- Four of these carry a removable front hitch on a pumping robot, two at each of its lower pins.
- Datum: the pin's axis, which lies across the robot. The pin is 25 mm thick.
- The hull's flat front plate stands 113 mm behind the axis; the part is welded to it.
- Each pair, 78 mm wide outside, stands between two hitch plates that are 80 mm apart and end 1 mm from the hull. The hitch must slide on without force.
- A hitch tube ends 45 mm above the axis.
- Load: 1,500 N down on the hitch's hook. Assume that one bracket takes it all, as play may leave the others idle.
- Rain and mud; the hitch comes off by hand. 240 a year.

A flat plate on edge is the simplest arm from hull to pin. It is laser-cut from 10 mm S355, with a 25.5 mm hole that lets the pin go in by hand.

The nose is 80 mm high and ends 40 mm above the axis, which leaves 5 mm under the hitch tube. Toward the hull the lower edge slopes down, so the weld is 110 mm long where bending is greatest. There, 1,500 N × 113 mm = 170 N m over 20.2 cm³, or 8.4 MPa.

The edge at the hull has a 4 mm × 45° bevel on both faces, milled after laser cutting. Each hitch plate passes 1 mm from a bracket and ends 1 mm from the hull, so with a square edge a 5 mm fillet weld on the bracket's outer face would stop the hitch 3 mm short, and the pin would not go in. Instead, the outer weld fills its bevel and is ground flush; the inner weld fills the other and may stand proud. The outer face is one face on two of the four and the other face on the rest, so with both bevelled one part serves all four places. Between the bevels, 2 mm of the edge stays flat against the hull. Without that strip, the two welds have 2 × 4 mm × (110 mm)² / 6 = 16.1 cm³, and carry the 170 N m at 10.5 MPa.

In front of the hole 21 mm of steel remain. The nose has 30 mm corners. The plate is tumbled before painting, because hands work close to its edges.

The model, in build123d:

```python
"""Hitch bracket."""

import math
from build123d import *

CUT = Mode.SUBTRACT
HALF_LENGTH = 1315
SKIN_T = 3
HULL_X = HALF_LENGTH - SKIN_T
PIN_D = 25
PIN_HOLE = PIN_D + 0.5
CHEEK_T = 10
HITCH_PIN_AT = (-1425, 485)
WELD_BEVEL = 4  # on both faces at the hull; the outer weld is ground flush, so that the hitch plate can pass


def cornered(points, chamfers=False, close=True):
    """Edges through corners (u, v); a third number rounds or chamfers that corner."""
    corners, runs = [Vector(p[0], p[1]) for p in points], []
    for k, (point, corner) in enumerate(zip(points, corners)):
        if len(point) == 2:
            runs.append([corner])
            continue
        back, on = (corners[k - 1] - corner).normalized(), (corners[(k + 1) % len(corners)] - corner).normalized()
        half = math.radians(back.get_angle(on)) / 2
        reach = point[2] if chamfers else point[2] / math.tan(half)
        middle = [] if chamfers else [corner + (back + on).normalized() * point[2] * (1 / math.sin(half) - 1)]
        runs.append([corner + back * reach, *middle, corner + on * reach])
    edges = []
    for k, run in enumerate(runs):
        if len(run) > 1:
            edges.append(Edge.make_three_point_arc(*run) if len(run) == 3 else Edge.make_line(*run))
        following = runs[(k + 1) % len(runs)][0]
        if (close or k < len(runs) - 1) and (following - run[-1]).length > 1e-6:
            edges.append(Edge.make_line(run[-1], following))
    return Wire(edges)


def outline(points):
    face = Face(cornered(points))
    return face if face.normal_at().Z > 0 else -face


def plate(corners, thickness, *holes):
    """A flat piece on z = 0; each set of holes is (diameter, points)."""
    with BuildPart() as flat:
        with BuildSketch():
            add(outline(corners))
            for d, points in holes:
                with Locations(*points):
                    Circle(d / 2, mode=CUT)
        extrude(amount=thickness)
    return flat.part


root = -HULL_X - HITCH_PIN_AT[0]

with BuildPart() as bracket:
    add(plate([(root, 40), (-34, 40, 30), (-34, -40, 30), (root, -70)], CHEEK_T, (PIN_HOLE, [(0, 0)])))
    chamfer(bracket.edges().filter_by(Axis.Y).group_by(Axis.X)[-1], WELD_BEVEL)

result = bracket.part
```
